Hair-cutting shears: the half that stays still in the hand, with a blade and a finger ring.

Datum: pivot axis; x toward the ring, y toward the cutting edge, z outward from the plane where the blades meet.

- Opposite blade: edges must cross at one point, from x = -6 to the tip at -57. Shut, each tip edge passes the centre line by 0.6 mm.
- Pivot screw: square, 3.17 mm across flats, ending at z = 2.2; its M3 thread starts at z = 3.2. The square must not turn.
- Tension spring, 8.8 mm wide, on the outer face: rests at x = -5.3 and 12.7. Its tail, 1.8 × 0.4 mm, reaches 1.8 mm down at x = 13.
- Rubber stop: meets the ring's side at x = 70, y = -1.2.
- Hand: ring finger up to 17 mm thick; support for the little finger.
- Worst load: 6,600 N mm about the pivot, edge jammed.
- Wet hair, disinfectant. Grinding wheels are 100 mm; no bending by hand.
- 10,000 a year.

The edge and the finger ring have to hold their places about one pivot, so I forge them as one piece of stainless 420, hardened to about 55 HRC. The parting is the blade plane, with 7° of draft.

The land is 2.8 mm thick, which covers the screw's square and leaves the thread free. A broached 3.2 mm square hole gives 0.03 mm of play. A 2.4 mm hole at x = 13.2 takes the spring's tail, outside the bearing half-moon.

The inner face is ground to a 0.25 mm bow and hollowed by the wheel, so ahead of the pivot only narrow tracks along the edge and the back can touch.

The moment means 93 N at the ring, 71 mm back. At the foot of the ramp into the 5.6 mm handle, 93 N × 47 mm / 14 mm³ is about 310 MPa. A jam at the tip puts nearly 1,000 MPa on the blade's thin end, to be tested. The opening is 18.8 mm at its narrowest, with a finger rest behind it.

The part in CadQuery (millimetres):

```python
"""Finger half."""

import cadquery as cq
from math import cos, degrees, dist, radians, sin, sqrt, tan

THICK = 2.8  # of the pivot land; the handles are twice this
DRAFT = 7  # for the forging dies
TIP_X, HEEL_X, PLUNGE_R = -57, -6, 2
EDGE_TIP_Y, EDGE_HEEL_Y, EDGE_R = 0.6, 4.3, 750
EDGE_ANGLE, EDGE_ROUND = 50, 2.5  # the lip that rolls into the cutting edge, which the set thins to 42 degrees midway
FACE_ANGLE, FACE_R, FACE_ARC = 20, 70, 9  # the convex face behind the lip
HOLLOW_R, HOLLOW_Y, HOLLOW_TO = 50, -0.4, 8  # cut by the rim of a 100 mm wheel
RIDE_LINE = 0.7  # the track that the hollow leaves along the edge, narrowed midway by the set
SET, SET_FROM, SET_AT = 0.25, -58, -30
RIDE_FROM, RIDE_R, RELIEF = 10, 11.5, 0.3  # the halves bear on this half-moon, and clear each other behind it
RAMP_X, RAMP_SKEW, RAMP_R = 25.7, 35, 4
SEAM_X, SEAM_Y, SEAM_LEAN, LINE_DEPTH = 12, -5, 10, 0.12  # a fine line over the face and down the back, engraved in a one-piece half
REST_FROM, REST_TO, REST_TIP = 82, 98, 1.6  # the finger rest thins to twice REST_TIP
LEVELS = [(0, 0), (0.35, 0.04), (0.65, 0.17), (0.86, 0.4), (0.96, 0.68), (1, 1)]
BLADE = [(12, -5, 0.3), (3, -5, 0.3), (-6, -4.8, 0.3), (-20, -4.3, 0.3), (-35, -3.4, 0.3), (-48, -2.2, 0.2),
         (-53, -1.7, 0.2), (-55.7, -1.4, 0.2), (-56.7, -1, 0.1), (-57.1, -0.2, 0.1), (-56.7, 0.6, 0.1), (-55.7, 1, 0.2),
         (-53, 1.4, 0.2), (-48, 1.9, 0.2), (-35, 3, 0.3), (-20, 4, 0.3), (-6, 4.6, 0.3), (3, 4.9, 0.3), (12, 5, 0.3)]
CROTCH = [(24.5, 0.4, 0.9), (21, -1.8, 0.7), (18, -3.8, 0.5), (15, -4.8, 0.4)]
FINGER_HANDLE = (
    (17, 5.6, 0.5), (25, 7.2, 0.8), (32, 8.1, 0.9), (36.5, 9.3, 0.9), (40, 10, 0.9), (46, 9.2, 0.9), (52, 10.2, 0.9),  # humped shank
    (56, 13.5, 0.9), (57.8, 19, 0.8), (59, 20.9, 0.6), (61, 21.8, 0.6), (68, 22.8, 0.6), (74.6, 21.7, 0.6), (81, 17.8, 0.6),  # ring
    (86.5, 15.9, 0.8), (91, 17.3, 0.9), (94, 20.5, 0.6), (95.5, 21.9, 0.3), (96.9, 20.9, 0.3), (96.4, 18.7, 0.6),  # finger rest
    (91.4, 12.8, 0.9), (87.3, 10.5, 0.8), (84.5, 8.2, 0.7),
    (82.6, 5.3, 0.6), (78.5, 0.9, 0.5), (72.5, -1.3, 0.5), (66, -0.5, 0.6),  # ring, bumper side
    (57, 2.6, 0.8), (46, 4.2, 0.8), (36, 3.8, 0.8), (30, 2.6, 0.8))  # shank
FINGER_RING = ((69.9, 10.5), (10.9, 9.4), -20, 0.6, 0.4)
KEY_AF = 3.2
PEG_X, PEG_HOLE_D = 13.2, 2.4
REACH = 100  # a cut this long runs clear of the piece
BOW = [(SET_FROM, 0), (SET_AT, 2 * SET), (RIDE_FROM, 0)]

# centre of the cutting edge's arc
chord = dist((TIP_X, EDGE_TIP_Y), (HEEL_X, EDGE_HEEL_Y))
drop = sqrt(EDGE_R**2 - (chord / 2) ** 2) / chord
EDGE_CX = (TIP_X + HEEL_X) / 2 + (EDGE_HEEL_Y - EDGE_TIP_Y) * drop
EDGE_CY = (EDGE_TIP_Y + EDGE_HEEL_Y) / 2 - (HEEL_X - TIP_X) * drop


def outline(rows, z, share):
    """A half's outline at height z: drafted, and rolled in toward the face."""
    points = [row[:2] for row in rows]
    run = [0]
    for here, there in zip(points, points[1:] + points[:1]):
        run.append(run[-1] + dist(here, there))
    widest = cq.Edge.makeSpline([cq.Vector(*point) for point in points], periodic=True, parameters=run)
    moved = []
    for (x, y, roll), at in zip(rows, run):
        along = widest.tangentAt(at, mode="parameter")
        inset = z * tan(radians(DRAFT)) + roll * share
        moved.append(cq.Vector(x + along.y * inset, y - along.x * inset, z))
    return cq.Wire.assembleEdges([cq.Edge.makeSpline(moved, periodic=True, parameters=run)])


def make_body(handle, ring):
    """Blade, shank and ring, all at the handle's thickness."""
    (x, y), (long, short), slant, flare, back = ring
    rows = [*BLADE, *handle, *CROTCH]
    body = cq.Solid.makeLoft([outline(rows, THICK * up, share) for up, share in LEVELS])
    ovals = []
    for up, share in LEVELS:
        grow = THICK * up * tan(radians(DRAFT)) + flare * share
        ovals.append(cq.Wire.makeEllipse(
            long + grow, short + grow,
            center=cq.Vector(x + back * share, y, THICK * up),
            normal=cq.Vector(0, 0, 1),
            xDir=cq.Vector(1, 0, 0),
            rotation_angle=slant,
        ))
    fall = THICK - REST_TIP
    taper = (  # taper of the finger rest
        cq.Workplane("XZ")
        .moveTo(REST_FROM, THICK)
        .radiusArc((REST_TO, REST_TIP), ((REST_TO - REST_FROM) ** 2 + fall**2) / (2 * fall))
        .lineTo(REST_TO, 2 * THICK)
        .close()
        .extrude(REACH, both=True)
    )
    return (
        cq.Workplane(obj=body)
        .cut(cq.Workplane(obj=cq.Solid.makeLoft(ovals)))
        .cut(taper)
        .mirror("XY", union=True)
    )


def bend(radius, start, end):
    """The step along an arc that turns clockwise from one heading to another."""
    start, end = radians(start), radians(end)
    return radius * (sin(start) - sin(end)), radius * (cos(end) - cos(start))


def outer_relief():
    """All that lies over the blade's outer face, along the edge from the plunge to past the tip."""
    low_x = -PLUNGE_R * cos(radians(EDGE_ANGLE))
    low_y = -PLUNGE_R * sin(radians(EDGE_ANGLE))
    # x runs from the edge toward the back, y is the height
    across = cq.Plane(origin=(EDGE_CX, EDGE_CY + EDGE_R, 0), xDir=(0, -1, 0), normal=(-1, 0, 0))
    relief = (
        cq.Workplane(across)
        .moveTo(low_x, low_y)
        .lineTo(0, 0)
        .tangentArcPoint(bend(EDGE_ROUND, EDGE_ANGLE, FACE_ANGLE))
        .tangentArcPoint(bend(FACE_R, FACE_ANGLE, FACE_ANGLE - FACE_ARC))
        .vLineTo(3 * THICK)
        .hLineTo(low_x - THICK)
        .vLineTo(low_y + THICK)
        .close()
        .revolve(degrees(REACH / EDGE_R), (EDGE_R, 0), (EDGE_R, 1))
        .cut(cq.Workplane("YZ", origin=(HEEL_X, 0, 0)).rect(REACH, REACH).extrude(REACH))
    )
    return (
        relief.faces(">X").edges()
        .filter(lambda edge: edge.Center().z < THICK)
        .sort(lambda edge: edge.Center().y)[:3]
        .fillet(PLUNGE_R)
    )


def inner_relief(z):
    """All that lies under height z, from the tip to the ramp that leads into the handle."""
    return (
        cq.Workplane("XZ")
        .moveTo(RAMP_R - REACH, z)
        .lineTo(0, z)
        .tangentArcPoint((RAMP_R, -RAMP_R))
        .vLineTo(z - 2 * RAMP_R)
        .hLineTo(RAMP_R - REACH)
        .close()
        .extrude(REACH, both=True)
        .rotate((0, 0, 0), (0, 0, 1), RAMP_SKEW)
        .translate((RAMP_X, 0, 0))
    )


def beside_edge(x, inward):
    """The y at x of the arc that runs so far inside the cutting edge."""
    return EDGE_CY + sqrt((EDGE_R - inward) ** 2 - (x - EDGE_CX) ** 2)


def hollow_bottom():
    """Along the blade: as deep under the bow as leaves the ride line, then running out before the ride."""
    bow = cq.Edge.makeBezier([cq.Vector(*point) for point in BOW])
    along = [point for point in (bow.positionAt(k / 12) for k in range(12)) if point.x < HEEL_X]
    return [
        *((point.x, point.y + (beside_edge(point.x, RIDE_LINE) - HOLLOW_Y) ** 2 / (2 * HOLLOW_R)) for point in along),
        (HOLLOW_TO, 0),
    ]


def make_half(handle, ring):
    # inner face, and the relief behind the ride
    ride = (
        cq.Workplane("XY")
        .circle(RIDE_R)
        .extrude(THICK)
        .union(cq.Workplane("XY").center(-REACH / 2, 0).rect(REACH, REACH).extrude(THICK))
    )
    inner = inner_relief(RELIEF).cut(ride)
    bow = (  # the set
        cq.Workplane("XZ")
        .bezier(BOW)
        .lineTo(RIDE_FROM, -THICK)
        .close()
        .extrude(REACH, both=True)
    )
    hollow = (  # the hollow
        cq.Workplane("XY", origin=(0, HOLLOW_Y, -HOLLOW_R))
        .spline([(x, HOLLOW_R + depth) for x, depth in hollow_bottom()])
        .lineTo(HOLLOW_TO, 0)
        .lineTo(SET_FROM, 0)
        .close()
        .revolve(180, (0, 0), (1, 0))
    )
    return make_body(handle, ring).cut(inner).cut(outer_relief()).cut(bow).cut(hollow)


half = make_half(FINGER_HANDLE, FINGER_RING)
half = half.cut(
    cq.Workplane("XY")
    .rect(KEY_AF, KEY_AF)
    .moveTo(PEG_X, 0)
    .circle(PEG_HOLE_D / 2)
    .extrude(THICK)
)
for plane in (
    cq.Workplane("XZ", origin=(SEAM_X, 0, THICK)),
    cq.Workplane("XY", origin=(SEAM_X, SEAM_Y, 0)).transformed(rotate=(-SEAM_LEAN, 0, 0)),
):
    # the seam, over the face and down the back
    half = half.cut(plane.polygon(4, 2 * LINE_DEPTH).extrude(abs(SEAM_Y), both=True))

result = half
```
